Four columns carry the upper half of an indoor robot on its deck. One design must serve all four places; 12,000 are needed a year.

- Each stands between two flat plates, 283 mm apart. An M6 × 16 screw comes through each plate, 6 mm thick below and 4 mm above, on the column's axis.
- Load on each: 200 N down and 25 N sideways at the top.
- The front two also hold a moulded panel. Its bosses bear on the column's front face, 10 mm ahead of the axis. Long 4.2 mm screws reach them from behind, 240 and 262 mm above the lower plate.
- The same two hold a camera bracket on the front face by one M4 screw each, 212 mm up.
- Cables are tied to the columns.
- No welding.

A standard 20 × 20 mm aluminium profile puts its front face 10 mm from the axis, just where the panel's bosses need it. Sawn to 283 mm, it needs no tool of its own.

With both ends held, 25 N sideways bends it by 25 × 283 / 2 = 3,540 N mm. The section's modulus is about 800 mm³ in its weaker direction, so the stress is 4 MPa. The top moves by less than 0.1 mm.

The profile has a 5 mm bore, which takes an M6 thread 15 mm deep at each end. That replaces any bracket or weld. The two T-slots are in the flanks, so front and back are closed faces for the screws. Two 4.5 mm holes run through from back to front for the panel, and one M4 thread takes the bracket. All four columns get these holes, though only two use them: one part number costs less than two.

CAD program (CadQuery, mm):

```python
"""Upright. z counts from the floor, so the lower plate's top is at z = 200; the front looks toward -y."""

import cadquery as cq

DECK_Z = 200
PROFILE, PROFILE_BORE, THREAD_L = 20, 5, 15
SHELF_Z = 487
SHELF_T = 4
SHIELD_SCREW_Z = (440, 462)
REAR_CAMERA_Z = 412


def profile_section():
    """20 x 20 profile with a 6 mm T-slot in two sides."""
    quarter = [(4.5, 3), (6.5, 6.5), (8, 6.5), (8, 3), (10, 3), (10, 9.4), (9.4, 10)]
    half = [(x, -y) for x, y in quarter[::-1]] + quarter
    return half + [(-x, -y) for x, y in half]


def cross_rods(heights, d):
    return cq.Workplane("XZ").pushPoints([(0, z) for z in heights]).circle(d / 2).extrude(PROFILE / 2, both=True)


def column(low, high, cross_holes, cross_threads):
    bottom = cq.Workplane("XY", origin=(0, 0, low))
    top = cq.Workplane("XY", origin=(0, 0, high))
    return (
        bottom.polyline(profile_section()).close().extrude(high - low)
        .cut(bottom.circle(PROFILE_BORE / 2).extrude(high - low, combine=False))
        .cut(bottom.circle(6 / 2).extrude(THREAD_L, combine=False))
        .cut(top.circle(6 / 2).extrude(-THREAD_L, combine=False))
        .cut(cross_rods(cross_holes, 4.5))
        .cut(cross_rods(cross_threads, 4))
    )


UPRIGHT = (DECK_Z, SHELF_Z - SHELF_T, SHIELD_SCREW_Z, [REAR_CAMERA_Z])

result = column(*UPRIGHT)
```
